The shaft carries the cam of an indexing gearbox and turns at 60 rpm with 55 N m, and 82.5 N m at its peaks. From the cam's middle, the neighbours are as follows. The cam has a 36 mm bore, is 64 long with a 10 mm keyway, and is held endwise by an M35 x 1.5 lock nut at each side. Tapered bearings with a 25 mm bore sit from 56 to 71 each way, and 22 mm shaft seals from 83 to 90. On one side a gearbox extends from 90 to 215; its 20 mm hollow shaft, with a 6 mm keyway, starts 3 mm inside, at 93. On the other, a signal disc with a 20 mm bore sits from 92 to 126, held by an M6 set screw at 119, in line with the cam's keyway. It runs in oil between the seals; 20 are made a year.

Everything must slide on from the ends, so the diameters fall outward from the cam seat, apart from a relief before each thread: 36, 35 thread, 32.6, 25, 22 and 20 mm. The 32.6 shoulders let the lock nuts pass and still stop the bearing cones. The cam seat is 62 mm long, 1 mm short at each end, so the nuts clamp the cam and not the shaft.

The shaft is turned from C45 bar, 297 mm long, each end against the tailstock. The seal tracks, from 71 to 92 each way, are then plunge-ground to Ra 0.2 to 0.8 µm, because the spiral that turning leaves can carry oil past the lips. The weakest section is the 20 mm end at its keyseat. Counting only the 16.4 mm left there, 16 x 82,500 / (π x 16.4³) = 95 MPa at the peaks, against about 175 MPa at which normalised C45 yields in shear. Bearing seats are 0.02 mm over size for a press fit, while the 20 mm ends are 0.02 under, so gearbox and disc come off by hand. A milled flat takes the disc's set screw.

The model, in CadQuery:

```python
"""Input shaft."""

import cadquery as cq

LEAD_IN = 0.5
BEARING_GRIP = 0.02


def both(half, middle=0):
    return (middle - half, middle + half)


def mid(span):
    return sum(span) / 2


CAM_HALF = 32
CAM_BORE = 36
CAM_KEY = (10, 8, 40)
INPUT_BEARING, INPUT_BEARING_X, INPUT_SEAL = (25, 47, 15), 56, (22, 47, 7)  # tapered roller bearing 32005
COVER_X = (54, 80, 90)
INPUT_END, INPUT_KEY, INPUT_KEY_X, LOCK_THREAD, LOCK_THREAD_X = 20, (6, 6, 40), 132, (35, 1.5), (34.5, 44)
INPUT_JOURNAL, JOURNAL_END, INPUT_SHOULDER = INPUT_BEARING[0] + BEARING_GRIP, INPUT_BEARING_X + INPUT_BEARING[2], 32.6  # the cones pass over the seals' tracks with play
INPUT_SHAFT = (-137, [(INPUT_END - 0.02, -COVER_X[2] - 2), (INPUT_SEAL[0], -JOURNAL_END), (INPUT_JOURNAL, -INPUT_BEARING_X), (INPUT_SHOULDER, -LOCK_THREAD_X[1]), (LOCK_THREAD[0], -LOCK_THREAD_X[0]),
                      (INPUT_SHOULDER, 1 - CAM_HALF), (CAM_BORE - 0.02, CAM_HALF - 1), (INPUT_SHOULDER, LOCK_THREAD_X[0]), (LOCK_THREAD[0], LOCK_THREAD_X[1]), (INPUT_SHOULDER, INPUT_BEARING_X),
                      (INPUT_JOURNAL, JOURNAL_END), (INPUT_SEAL[0], COVER_X[2] + 2), (INPUT_END - 0.02, 160)])
TIMING_SCREW_X = -119


def block(xs, ys, zs):
    """A block between limits."""
    return cq.Workplane(origin=(mid(xs), mid(ys), mid(zs))).box(abs(xs[1] - xs[0]), abs(ys[1] - ys[0]), abs(zs[1] - zs[0]))


def stepped(steps):
    """The points (radius, z) of steps given as (start, [(diameter, end), ...]), with a lead-in on each sharp edge."""
    z, rows, out = steps[0], steps[1], []
    for k, (d, end) in enumerate(rows):
        before, after = (rows[n][0] if 0 <= n < len(rows) else 0 for n in (k - 1, k + 1))
        out += [(d / 2 - LEAD_IN, z), (d / 2, z + LEAD_IN)] if d - before > 2 * LEAD_IN else [(d / 2, z)]
        out += [(d / 2, end - LEAD_IN), (d / 2 - LEAD_IN, end)] if d - after > 2 * LEAD_IN else [(d / 2, end)]
        z = end
    return out


def revolved(points):
    """A solid of revolution about z from points (radius, z)."""
    profile = [(0, points[0][1]), *points, (0, points[-1][1])]
    return cq.Workplane("XZ").polyline(profile).close().revolve(360, (0, 0, 0), (0, 1, 0))


def keyway(key, radius, middle):
    """A keyseat with round ends in a shaft along z, on its +x side."""
    width, height, length = key
    return cq.Workplane("YZ").workplane(offset=radius - 0.6 * height).center(0, middle).slot2D(length, width, 90).extrude(height)


result = (
    revolved(stepped(INPUT_SHAFT))
    .cut(keyway(CAM_KEY, CAM_BORE / 2, 0))
    .cut(keyway(INPUT_KEY, INPUT_END / 2, INPUT_KEY_X))
    .cut(block((INPUT_END / 2 - 1, INPUT_END), both(INPUT_END), both(5, TIMING_SCREW_X)))
)
```
